Keeps compressed air from escaping along the sliding rod of a small cylinder.

- Rod: hard chromed, Ø19.97, moving 10.2 mm each way at up to 500 mm/s.
- Groove: closed, Ø26 at its floor and 4.15 mm wide, with Ø20.4 openings on both sides. The seal has to be folded to get in.
- Pressure from one side only: 0.05 to 1.0 MPa, proof 1.5 MPa. Friction must stay low enough for the cylinder to start at 0.05 MPa.
- Filtered, unlubricated air; greased once at assembly.
- −10 to 60 °C.
- 20,000 a year.

Pressure comes from one side, so I use a U section with its lips facing the air. At low pressure their own spring seals; at high pressure the air spreads them. That keeps friction down when the cylinder has to start at 0.05 MPa.

Nitrile suits air, grease and this temperature range, and folds into a closed groove. It is moulded.

Free, the sealing edges measure Ø19.4 and Ø26.6, about 0.3 mm of squeeze on rod and groove. The heel is 2.9 mm wide in a 3 mm space, so it does not drag. At 3.7 mm long the seal has 0.45 mm of end play. The V between the lips is about 1.6 mm deep, down to its rounded root.

Each lip is bevelled over its last 0.5 mm. The mould parts at the end face, so any flash stays off the sealing edges.

The part in CadQuery (millimetres):

```python
"""Rod seal. U section: heel on z = 0, both lips flare toward the pressure and are bevelled beyond their sealing edges."""

import cadquery as cq

ROD_D = 20
RSEAL_D = 26
RSEAL_L = 3.7
RSEAL_HEEL, RSEAL_FLARE, RSEAL_LIP, RSEAL_V, RSEAL_V_R = 2.9, 0.3, 0.8, 1.9, 0.3
RSEAL_BEVEL = 0.5  # the sealing edges stand this far behind the lips' ends, where the mould parts

middle, heel = (ROD_D + RSEAL_D) / 4, RSEAL_HEEL / 2
lip = (RSEAL_D - ROD_D) / 4 + RSEAL_FLARE
flank = [(heel, 0), (heel, RSEAL_L / 2), (lip, RSEAL_L - RSEAL_BEVEL), (lip - RSEAL_FLARE, RSEAL_L), (lip - RSEAL_LIP, RSEAL_L)]
outline = [*flank, (0, RSEAL_L - RSEAL_V), *[(-r, z) for r, z in reversed(flank)], flank[0]]
half = (
    cq.Sketch()
    .polygon([(middle + r, z) for r, z in outline])
    .vertices("<Y")
    .fillet(RSEAL_V_R)
    .reset()
    .vertices(cq.selectors.NearestToPointSelector((middle, RSEAL_L - RSEAL_V, 0)))
    .fillet(RSEAL_V_R)
    .reset()
)
seal = cq.Workplane("XZ").placeSketch(half).revolve(360, (0, 0, 0), (0, 1, 0))

result = seal
```
